We need the upright shaft on which a prosthetic thumb swings, 150 a year. Heights are z from the wrist's end, in mm.

- Bushes: 3 bore at z 14 to 18, 4 bore at 37.4 to 41.4.
- Angle sensor: D hole of 4, flat 1.5 from the centre, z 18.8 to 20.9.
- Drive wheel: z 24.5 to 29.5, on a cone of 10 degrees to the axis, radius 3.3 at z 27, wide end up. A disc spring of 5.2 bore presses it up with 325 N, backed by an M5 x 0.5 nut at z 21.4 to 23.9. The wheel slips at 0.85 N m.
- Thumb carrier: lies on a flat 2.4 from the axis, on the sensor flat's side, z 30.8 to 37.1, held by two M2.5 screws at 2.5 either side of the axis, z 33.95.

The thumb's tip, at z 103, is pushed sideways with 13 N, and knocks are harder.

Side load on the thumb tips the shaft between its bushes, 23.4 mm apart. 13 N at z 103 gives 13 x 87/23.4 = 48 N in the upper one and 35 N in the lower. Where the M5 thread ends, 35 x 9.2 = 320 N mm bend a root of about 4.4 mm with 38 MPa. Tempered 42CrMo4 leaves more than ten times that for knocks, and gives the cone a hard surface to slip on.

The diameters grow upward from the foot: 3, 4, M5, then the cone. So sensor, nut, spring and wheel all go on from below. Above the cone an 11 mm post takes the carrier. Its flat is 9.9 mm wide, enough for both M2.5 threads, which run right through.

A 4 mm journal tops it. Shoulders at both journals set the height, with 0.08 mm of play between the bushes. Both flats are milled in one set-up, so sensor and carrier agree in angle.

The part in build123d (millimetres):

```python
"""Thumb shaft."""

import math
from build123d import *

WORM_Z = 27
CONE_R = 3.3
CONE_Z = 25.2
CONE_SLOPE = math.tan(math.radians(10))
CLUTCH_D = 5
SHAFT_D, SHAFT_FOOT_D, SHAFT_FLAT, SHAFT_Z = 4, 3, 1.5, (14.3, 18.03, 21.2, 40.9)  # foot, ends of the sensor's seat, top
POST_R, POST_Z, POST_FLAT, POST_SCREWS = 5.5, (30, 37.35), 2.4, (-2.5, 2.5)  # the carrier is screwed to this flat
SHAFT_PROFILE = [(SHAFT_FOOT_D / 2 - 0.3, SHAFT_Z[0]), (SHAFT_FOOT_D / 2 - 0.015, SHAFT_Z[0] + 0.3), (SHAFT_FOOT_D / 2 - 0.015, SHAFT_Z[1]),
                 (SHAFT_D / 2 - 0.015, SHAFT_Z[1]), (SHAFT_D / 2 - 0.015, SHAFT_Z[2]), (2.2, SHAFT_Z[2]), (CLUTCH_D / 2, SHAFT_Z[2] + 0.3), (CLUTCH_D / 2, CONE_Z),
                 *((CONE_R + CONE_SLOPE * (z - WORM_Z), z) for z in (CONE_Z, POST_Z[0])), (POST_R, POST_Z[0]), (POST_R, POST_Z[1]),
                 (SHAFT_D / 2 - 0.015, POST_Z[1]), (SHAFT_D / 2 - 0.015, SHAFT_Z[3] - 0.3), (SHAFT_D / 2 - 0.3, SHAFT_Z[3])]  # radius, z
CARRIER_Z = (30.8, 37.1)
CUT = Mode.SUBTRACT


def slab(x0, x1, y0, y1, z0, z1):
    return Solid.make_box(x1 - x0, y1 - y0, z1 - z0, Plane((x0, y0, z0)))


def peg(d, start, way, length):
    return Solid.make_cylinder(d / 2, length, Plane(start, z_dir=way))


Y = Vector(0, 1, 0)


def turned_part(profile):
    with BuildPart() as part:
        with BuildSketch(Plane.XZ):
            Polygon(*profile, align=None)
        revolve(axis=Axis.Z)
    return part.part


with BuildPart() as shaft:
    add(turned_part([(0, SHAFT_Z[0]), *SHAFT_PROFILE, (0, SHAFT_Z[3])]))
    add([slab(-3, 3, SHAFT_FLAT - 0.01, 3, 0, SHAFT_Z[2]), slab(-6, 6, POST_FLAT, 6, CARRIER_Z[0], 60)], mode=CUT)
    add([peg(2.5, (x, -8, sum(CARRIER_Z) / 2), Y, 16) for x in POST_SCREWS], mode=CUT)

result = shaft.part
```
